Damp room air must be kept away from cold Peltier modules clamped between two hot aluminium plates, each 258 x 226 mm. This part closes the gap from one plate to the mid-plane, 7.5 mm when clamped, where it meets an identical part from the other plate. From the plate's centre, the cold parts inside reach ±109 mm along the long side and ±66 mm along the short side; two 10 mm tubes leave across the +x edge at y ±34 mm, and a bundle of eight leads about 4.2 mm across leaves at y 0, all centred on the mid-plane. Coolant goes down to -5 °C and the plates may reach 80 °C. Yearly need: 2,400.

A frame that stays squeezed seals without adhesive and lets the stack be opened. I mould it in closed-cell EPDM foam, because open cells would carry vapour through.

The frame is 240 x 222 mm with a rim about 9 mm wide. It stays inside the plate's edge and leaves at least 1.6 mm to the cold parts along the long side. Its free height is 10.4 mm, so clamping to 7.5 mm squeezes it by 28%.

Half-round notches in the mid-plane face let the tubes and leads out. They are made small: 9.2 mm for a 10 mm tube and 3.9 mm for the lead bundle, so the foam presses on what passes through. It can't reach between the eight leads, so sealant must fill the gaps there, over the width of the rim. Moulding forms the notches with the frame, and 2° of draft lets it leave the mould.

The part in OpenSCAD (millimetres):

```openscad
// Vapour seal.

$fn = 96;

ROW = 34;
TUBE_D = 10;
SEAL = [240, 222];
SEAL_RIM = 9;
SEAL_FREE = 10.4;  // squeezed to 7.5 when clamped
SEAL_NOTCHES = [[-ROW, TUBE_D - 0.8], [0, 3.9], [ROW, TUBE_D - 0.8]];  // round tubes and leads; the sealant between the leads is not drawn
TAPER = 2;
eps = 0.01;

// Rounded block of the given size where its corner radius is r;
// the radius runs from r1 at the bottom to r2 at the top.
module tapered_block(size, r, r1, r2, h) {
    hull()
        for (x = [-1, 1], y = [-1, 1])
            translate([x * (size[0] / 2 - r), y * (size[1] / 2 - r), 0])
                cylinder(h = h, r1 = r1, r2 = r2);
}

module seal() {
    slope = tan(TAPER);
    outer_r = SEAL_RIM + 4;
    inner_r = 4;

    difference() {
        tapered_block(SEAL, outer_r, outer_r, outer_r - SEAL_FREE * slope, SEAL_FREE);

        // opening, narrowing downwards
        translate([0, 0, -eps])
            tapered_block([SEAL[0] - 2 * SEAL_RIM, SEAL[1] - 2 * SEAL_RIM], inner_r,
                          inner_r - (SEAL_FREE + eps) * slope, inner_r + eps * slope,
                          SEAL_FREE + 2 * eps);

        for (n = SEAL_NOTCHES)
            translate([SEAL[0] / 2 - 2 * SEAL_RIM, n[0], 0])
                rotate([0, 90, 0])
                    cylinder(h = 2 * SEAL_RIM + 1, d = n[1]);
    }
}

seal();
```
